Water enters a pool robot's filter basket up through a flat-topped chimney. A non-return flap on it must let the flow in and shut when the pump runs backward. Datum: the line through three fixing pegs; distances in mm.
- Pegs: 3 across, 4.5 high, at -42, 0 and 42 along the line. Push-on rings, 8 across, hold whatever sits on them.
- Chimney mouth: 24 x 113, centred on the middle peg, from 2.5 to 26.5 in front of the line; the lip beyond it is 1.9 wide.
- Behind the line the basket's wall stands at 4.8. Two ribs, 3.8 wide, centred at -20 and 21.5, stand out from it to 0.2 in front of the line.
- Closing pressure: 2.6 kPa.
- Chlorinated water with sand and leaves. 40,000 a year.

Here the rubber itself can be the hinge, so the flap is one flat piece, die-cut from EPDM sheet, which stands chlorinated water. It measures 117 x 33.6 mm and laps the mouth by about 2 mm at the ends and 2.5 mm at the free edge.

Thickness is settled by the backward pressure, which bends the sheet into the 24 mm gap. With rubber of 60 Shore A, about 3.6 MPa, and the pegged edge taken as held, 2 mm sags about 1.5 mm. That is the best case, since the three rings grip only 24 mm of the edge's 117 mm. If the edge were free to tilt, the sag would be about 3.5 mm and would draw the free edge in by about 1.3 mm of its 2.5 mm lap, so the flap still bridges the mouth. A 1.5 mm sheet would sag 2.4 times as far and could slip off the narrow lip. Sealing is still to be tested in water.

Three 3 mm holes fit the pegs. Two notches, 6.5 mm wide and 5.1 mm deep, clear the basket's ribs; being equally spaced about the middle, they let the flap go on either face up.

The model, in CadQuery:

```python
"""Inlet flap. Shore 60 A, and thick enough to bridge the chimney when the pump runs backward. Two notches clear the basket's ribs."""

import cadquery as cq

FLAP_PEG = 14
SLOT = (24, 113)
FLAP_HOLE = 3
INLET_THICK, INLET_NOTCH = 2, (6.5, 5.1, 1)  # the notch's width, depth and corner radius
INLET_FLAP = (SLOT[1] + 4, SLOT[0] + 9.6, 4.6, 3 * FLAP_PEG)


def flap(long, wide, edge, pitch, thick):
    """A rubber flap, clipped on three pegs along the x axis."""
    holes = cq.Workplane("XY").rarray(pitch, 1, 3, 1).circle(FLAP_HOLE / 2).extrude(thick)
    return (
        cq.Workplane("XY")
        .box(long, wide, thick, centered=(True, True, False))
        .edges("|Z")
        .fillet(3)
        .translate((0, edge - wide / 2, 0))
        .cut(holes)
    )


(_, _, edge, pitch), (wide, deep, r) = INLET_FLAP, INLET_NOTCH
notch = (
    cq.Workplane("XY")
    .box(wide, 2 * deep, INLET_THICK, centered=(True, True, False))
    .edges("|Z")
    .fillet(r)
)

result = (
    flap(*INLET_FLAP, INLET_THICK)
    .cut(notch.translate((-pitch / 2, edge, 0)))
    .cut(notch.translate((pitch / 2, edge, 0)))
)
```
